This is the lower of two frame members that hold the six arm roots of a camera drone. The upper one lies 26 mm above it, face to face. Positions are from the centre; arms point to 0°, 60° and so on, and the nose to 270°.

- Arm roots: M4 threads at radius 94 and 136, 10 mm to each side of each arm's line.
- Landing legs hang from the same threads at 0° and 180°. A hard landing brings 56 N m into each.
- Six belly posts, M3: 64 mm to each side; 55 mm fore, 0 and 55 mm aft.
- Power board above: four pillars with M3 male studs, radius 42, at 30°, 150°, 210° and 330°. Fingers must reach its corners from below, at radius 58 between the arms, to steady it while plugs are pushed in from above.
- Battery socket: a 23 × 9 mm collar with round ends comes up 103.7 mm toward the nose, with M3 screws 17 mm to each side. It arrives already soldered to the board.
- Cable bushes for 16 mm holes: radius 78, at 30°, 210° and 330°.
- Stay within 148 mm of the centre.
- 150 a year.

Every interface is a hole in one plane, so a flat sheet does the job: 3 mm 7075, laser cut, with only the four pillar holes tapped.

The outline is a disc of 98 mm radius with a 34 mm wide tongue under each arm, out to 143 mm. With the upper member the plate works as a sandwich, 29 mm between middles. A landing's 56 N m becomes 1,930 N in the plate. Each tongue has a 30 × 14 mm slot, which saves 3 g and leaves 20 × 3 = 60 mm², so the stress is 32 MPa.

Between the arms, 34 × 18 mm windows let fingers steady the board's corners. They stop 4 mm short of the 16 mm cable holes. A 68 mm hole opens the middle and leaves a 14 mm band for the pillars.

A tab toward the nose carries the battery socket. Its notch is open at the front, because the socket is already wired to the board and can't be threaded through a closed hole.

The model, in build123d:

```python
"""Lower plate."""

import math
from build123d import *

ARMS, ARM_STEP = 6, 60
UPPER, LOWER = 1, -1
CLEAR = {3: 3.4, 4: 4.5}
PLATE_T = 3
PLATE_R = 98
TONGUE_W, TONGUE_END, PLATE_CORNER = 34, 143, 4
NOSE_TAB_W, NOSE_TAB_END = 46, 111
WAY_R, WAY_D = 78, 16  # cable ways between the arms
UPPER_WINDOW, LOWER_WINDOW = 56, 68
HAND_WINDOWS = {UPPER: (55, 34, 22), LOWER: (57, 34, 18)}  # radius, length, width; fingers reach the power board's corner plugs through them
TONGUE_SLOT, TONGUE_SLOT_R = (30, 14), 115
RIB_RADII = (94, 136)
RIB_SCREW_Y = 10
POST_X = 64
POST_YS = (-55, 0, 55)
BATTERY_FRONT = -92
FOAM_GAP = 4.2
INLET, INLET_SCREW_X, INLET_COLLAR = (46, 15, 43), 17, (23, 9, 6)  # the nylon collar takes both leads through the plate
INLET_Y = BATTERY_FRONT - FOAM_GAP - INLET[1] / 2
POWER_HOLES = (42, (30, 150, 210, 330))


def polar(r, angle):
    return r * math.cos(math.radians(angle)), r * math.sin(math.radians(angle))


RIB_SCREWS = [(r, y) for r in RIB_RADII for y in (-RIB_SCREW_Y, RIB_SCREW_Y)]
POSTS = [(x, y) for x in (POST_X, -POST_X) for y in POST_YS]
POWER_SCREWS = [polar(POWER_HOLES[0], a) for a in POWER_HOLES[1]]
INLET_SCREWS = [(x, INLET_Y) for x in (-INLET_SCREW_X, INLET_SCREW_X)]
CUT = Mode.SUBTRACT


def frame_plate_outline(side):
    window_r, *window = HAND_WINDOWS[side]
    with BuildSketch() as outline:
        Circle(PLATE_R)
        with PolarLocations(TONGUE_END / 2, ARMS):
            Rectangle(TONGUE_END, TONGUE_W)
        if side == LOWER:
            Rectangle(NOSE_TAB_W, NOSE_TAB_END, align=(Align.CENTER, Align.MAX))
            with Locations((0, INLET_Y + INLET_COLLAR[1] / 2 + 0.3)):  # open, so that the socket goes in soldered to its board
                Rectangle(INLET_COLLAR[0] + 0.6, NOSE_TAB_W, align=(Align.CENTER, Align.MAX), mode=CUT)
        fillet(outline.vertices(), PLATE_CORNER)
        Circle((UPPER_WINDOW if side == UPPER else LOWER_WINDOW) / 2, mode=CUT)
        with PolarLocations(WAY_R, ARMS, ARM_STEP / 2):
            Circle(WAY_D / 2, mode=CUT)
        with PolarLocations(window_r, ARMS, ARM_STEP / 2):
            SlotOverall(*window, rotation=90, mode=CUT)
        with PolarLocations(TONGUE_SLOT_R, ARMS):
            SlotOverall(*TONGUE_SLOT, mode=CUT)
        with PolarLocations(0, ARMS):
            with Locations(*RIB_SCREWS):
                Circle(CLEAR[4] / 2, mode=CUT)
        if side == LOWER:
            with Locations(*POSTS, *INLET_SCREWS):
                Circle(CLEAR[3] / 2, mode=CUT)
    return outline.sketch


with BuildPart() as plate:
    extrude(frame_plate_outline(LOWER), PLATE_T)
    with Locations(*POWER_SCREWS):
        Hole(3 / 2)

result = plate.part
```
